Colour filters of 31.5 mm, up to 2 mm thick, are held in the light under a microscope's condenser by this part, which swings out to the left so that a filter can be dropped in from above. It hangs under the flat face of a round carrier 68 mm wide, which runs on at the back as a block 48 mm wide, and there on an M3 screw 20.5 mm left of and 28.5 mm behind the optical axis, with an 8 mm bowed washer that presses it up with 6.5 N; a post that reaches down from the carrier, with its front left corner 24 mm left and 33 mm behind, can stop the swing. The light is 22.6 mm wide, the rim of the lamp comes within 3.5 mm of the carrier's face at the lowest setting, and the yearly number is 2,000.

Height is scarce: 3.5 mm between carrier and lamp. A 1.2 mm floor and a recess of 2.1 mm make 3.3 mm, and a 2 mm filter then lies just below the carrier.

The recess is 32 mm wide and the hole under it 29 mm, so the filter rests on a rim of about 1.25 mm and the light passes freely.

To load it, the whole recess must come out from under the carrier. At 92 degrees its centre is 50.5 mm from the optical axis and its edge 50.5 - 16.2 = 34.3 mm, just past the carrier's 34. At 90 degrees the edge would still be covered. Two short heels at the pivot meet the post at the ends of the swing, so the ring also returns to centre without a separate stop. A handle reaches 41 mm from the axis, 7 mm beyond the carrier.

It is one flat piece with no undercuts, so I mould it in ABS, with 1 degree of draft outside and 5 in the recess.

CAD program (CadQuery, mm):

```python
"""Filter ring."""

from math import asin, atan2, cos, degrees, radians, sin, tan
import cadquery as cq

CARRIER_POST = (24, 33)
FILTER_PIVOT, FILTER_T, FILTER_SWING = (-20.5, 28.5), 3.3, 92  # swung out, the whole seat is clear of the carrier
DRAFT = FILTER_T * tan(radians(1))  # the outside narrows by this much towards the bottom


def polar(r, angle):
    return r * cos(radians(angle)), r * sin(radians(angle))


def arm(a, b, width):
    """A drafted bar with round ends centred at a and b."""
    a, b = cq.Vector(*a), cq.Vector(*b)
    middle, along = (a + b) / 2, b - a
    angle = degrees(atan2(along.y, along.x))
    low = width - 2 * DRAFT
    return (
        cq.Workplane("XY")
        .center(middle.x, middle.y)
        .slot2D(along.Length + low, low, angle)
        .workplane(offset=FILTER_T)
        .slot2D(along.Length + width, width, angle)
        .loft(ruled=True)
    )


pivot = cq.Vector(*FILTER_PIVOT)
corner = cq.Vector(-CARRIER_POST[0], CARRIER_POST[1]) - pivot
heels = [(11, corner.y - 2), polar(8, degrees(atan2(corner.y, corner.x) + asin(2 / corner.Length)) + FILTER_SWING)]

holder = cq.Workplane(obj=cq.Solid.makeCone(36 / 2 - DRAFT, 36 / 2, FILTER_T))
holder = holder.union(arm((0, 0), FILTER_PIVOT, 8)).union(arm((0, 0), (-38, -1), 6))
for heel in heels:
    holder = holder.union(arm(FILTER_PIVOT, (pivot.x + heel[0], pivot.y + heel[1]), 4))

holes = cq.Workplane("XY").circle(29 / 2).moveTo(*FILTER_PIVOT).circle(3.2 / 2).extrude(FILTER_T)
seat_depth = FILTER_T - 1.2
seat = cq.Solid.makeCone(32 / 2, 32 / 2 + seat_depth * tan(radians(5)), seat_depth, pnt=cq.Vector(0, 0, 1.2))

result = holder.cut(holes).cut(cq.Workplane(obj=seat))
```
